- Lifts one corner of a 42.5 g toy quadcopter; turns clockwise seen from above and pushes air down.
- Datum: the motor's front face, which looks down; distances run downward from it.
- Shaft: 0.8 mm in diameter, 5 mm long. The propeller must hold on it without a fastener.
- Thrust: 10.6 gf in hover at about 21,800 rpm, for at most 0.6 mN m.
- Room: the motor's housing ends at 1 mm and has a 4.6 mm opening; guard bars start at 11.2 mm. The cage comes within 23.4 mm of the axis, and the next rotor's axis is 45.5 mm away.
- It may strike fingers and furniture, and should bend rather than splinter.
- 400,000 a year.

Blades that hit fingers should give, so the propeller is moulded in PP. At 41 mm across it leaves 4.5 mm to an equal neighbour and 2.9 mm to the cage.

Three blades share the load, with a chord of up to about 7.9 mm. The pitch falls from 29 degrees at the root to 10 at the tip, because the tip moves faster through the same downflow. The section has a round nose and a 0.25 mm trailing edge. Its middle is about 0.75 to 0.9 mm thick, more than the air would like, but it fills in the mould. The thrust has to be measured.

The hub's bore is 0.74 mm, plus or minus 0.03, so it grips the shaft with 0.03 to 0.09 mm of interference over 2.6 mm. The bore is blind and ends at the shaft's tip. Lift pushes the hub up against that tip, so the press fit never carries the thrust. The hub ends 1.4 mm below the motor's face.

The model, in build123d:

```python
"""Propeller CW. z points up, and the motor's front face lies at z = 14 (CAN_Z)."""

import functools
import math
from build123d import *

DRAFT = 0.8
LEAD_IN = 0.3
GRIP_L = 2.6
CAN_Z = 14
SHAFT_L = 5
PROP_D, BLADES, BLADE_Z = 41, 3, 8.4
HUB_D, HUB_Z0, HUB_Z1 = 3.4, 6.6, 12.6
HUB_BORE_D = 0.74
BLADE = ((1, 1.2, 1), (5.5, 2.55, 1), (10, 3.55, 0.95), (14.5, 3.8, 0.9))  # radius, half chord along y, thickness along z; the middle of the section keeps the 0.7 wall that PP needs
BLADE_TIP = (BLADE[-1], (17.5, 3.3, 0.9), (19.6, 2.05, 0.85), (PROP_D / 2, 0.5, 0.75))
BLADE_PITCH, BLADE_CAMBER, BLADE_EDGE_T = (29, 10), 0.032, 0.25  # degrees at root and tip; the camber line falls by so much x y squared, 6% on the widest chord
AEROFOIL = ((-1, 0), (-0.9, 0.62), (-0.7, 0.95), (-0.2, 1), (0.4, 0.98), (0.7, 0.75), (1, 0))  # a round nose and a fine trailing edge: place on the half chord, share of the thickness


def tan(degrees):
    return math.tan(math.radians(degrees))


def turned(points, sweep=360, middle=0):
    """The outline of (radius, height) points, turned about z through sweep degrees centred on middle."""
    with BuildPart() as solid:
        with BuildSketch(Plane.XZ.rotated((0, 0, middle - sweep / 2))):
            Polygon(*points, align=None)
        revolve(axis=Axis.Z, revolution_arc=sweep)
    return solid.part


def blind_hole(d, mouth_z, floor_z):
    """A cored hole: a lead-in, a parallel seat, and draft from there to its floor."""
    way, depth = math.copysign(1, floor_z - mouth_z), abs(floor_z - mouth_z)
    seat = min(LEAD_IN + GRIP_L, depth - 0.1)
    return turned([(0, mouth_z), (d / 2 + LEAD_IN / 2, mouth_z), (d / 2, mouth_z + way * LEAD_IN), (d / 2, mouth_z + way * seat), (d / 2 - (depth - seat) * tan(DRAFT), floor_z), (0, floor_z)])


def camber_z(x, y):
    """The height of the camber line of a clockwise blade along +x; its edge towards -y leads."""
    root, tip = (tan(pitch) for pitch in BLADE_PITCH)
    return BLADE_Z - y * (root + (tip - root) * (x - BLADE[0][0]) / (PROP_D / 2 - BLADE[0][0])) - BLADE_CAMBER * y**2


def shaft_bore():
    return blind_hole(HUB_BORE_D, HUB_Z1, CAN_Z - SHAFT_L)


def blade_part(sections):
    with BuildPart() as blade:
        for x, half, thickness in sections:
            foil = [(at * half, BLADE_EDGE_T + (thickness - BLADE_EDGE_T) * share) for at, share in AEROFOIL]
            with BuildSketch(Plane.YZ.offset(x)):
                with BuildLine():
                    faces = [Edge.make_spline([Vector(y, camber_z(x, y) + way * t / 2) for y, t in foil], parameters=[at for at, _ in AEROFOIL]) for way in (1, -1)]
                    add(faces)
                    Line(faces[0] @ 0, faces[1] @ 0)
                    Line(faces[0] @ 1, faces[1] @ 1)
                make_face()
        loft()
    return blade.part


@functools.cache
def make_propeller_cw():
    with BuildPart() as propeller:
        add(turned([(0, HUB_Z0), (HUB_D / 2 - 0.7, HUB_Z0), (HUB_D / 2, HUB_Z0 + 0.5), (HUB_D / 2, BLADE_Z + 1.4), (HUB_D / 2 - 0.4, HUB_Z1), (0, HUB_Z1)]))
        with PolarLocations(0, BLADES):
            add(blade_part(BLADE) + blade_part(BLADE_TIP))
        add(shaft_bore(), mode=Mode.SUBTRACT)
    return propeller.part


result = make_propeller_cw()
```
